We need the pipe that takes hot refrigerant vapour from a freezer's compressor to its condenser, at about 8 bar.

Datum is the mouth of the compressor's outlet; x is right, y is back, z is up. The outlet faces back and has a socket of 6.1 mm bore, 12 mm deep. The condenser's tail is a 4.76 mm steel tube that comes down from the roof and ends at (115, 120, 24).

The compressor stands on rubber and shakes, most of all at start and stop; the tail is held fast in foam. The free space ends at the base plate, 86 mm below the datum, the roof 129 mm above, the right wall at x = 146 and the back wall at y = 243. Both joints must stay tight for the freezer's life. One per freezer, 100,000 a year.

Copper tube of 6 × 0.55 mm fits both ends without any forming. It slides 12 mm into the compressor's socket, and its own 4.9 mm bore slides 12 mm over the 4.76 mm tail, leaving about 0.07 mm all round for brazing alloy. Pressure hardly matters: 0.8 MPa × 5.45 / (2 × 0.55) is about 4 MPa in the wall.

The shaking decides the route. A short, straight run would pass the movement into the brazed joints. This line goes 120 mm back, drops 51 mm, crosses 115 mm to the right and rises into the tail. That gives about 370 mm of tube in three directions, which can flex. Its lowest run is still 32 mm clear of the base plate.

The three bends have a 12 mm radius, twice the diameter, with at least 27 mm of straight between them for the bender to grip.

The part in FreeCAD (millimetres):

```python
"""Discharge line, in the cabinet's coordinates: the mouth of the compressor's outlet is at (295, 30, 86)."""

import FreeCAD as App
import Part
from FreeCAD import Vector

PUMP_X = 320
PUMP_Y = -70
PUMP_Z = 11
STUB_X = 25
STUB_END = 100
DISCHARGE_Z = 75
SOCKET = 12
LINE = (6, 0.55, 12)
TAIL_X = 410
TAIL_Z = 110
HOT_IN_Y = 150
stub_y = PUMP_Y + STUB_END - SOCKET
DISCHARGE_PATH = [(PUMP_X - STUB_X, stub_y, PUMP_Z + DISCHARGE_Z), (PUMP_X - STUB_X, HOT_IN_Y, PUMP_Z + DISCHARGE_Z),
                  (PUMP_X - STUB_X, HOT_IN_Y, 35), (TAIL_X, HOT_IN_Y, 35), (TAIL_X, HOT_IN_Y, TAIL_Z + SOCKET)]


def rounded_line(points, bend):
    """Wire through the points, with an arc of radius bend at each right-angled corner."""
    edges = []
    last = points[0]
    for before, corner, after in zip(points, points[1:], points[2:]):
        u = (before - corner).normalize()
        v = (after - corner).normalize()
        arc_start = corner + u * bend
        arc_end = corner + v * bend
        centre = corner + (u + v) * bend
        arc_mid = centre - (u + v).normalize() * bend
        edges.append(Part.makeLine(last, arc_start))
        edges.append(Part.Arc(arc_start, arc_mid, arc_end).toShape())
        last = arc_end
    edges.append(Part.makeLine(last, points[-1]))
    return Part.Wire(edges)


def tube(path, d, wall, bend):
    points = [Vector(*p) for p in path]
    line = rounded_line(points, bend)
    direction = points[1] - points[0]
    outer = Part.Wire([Part.makeCircle(d / 2, points[0], direction)])
    inner = Part.Wire([Part.makeCircle(d / 2 - wall, points[0], direction)])
    return line.makePipeShell([outer], True, False).cut(line.makePipeShell([inner], True, False))


result = tube(DISCHARGE_PATH, *LINE)
Part.show(result)
```
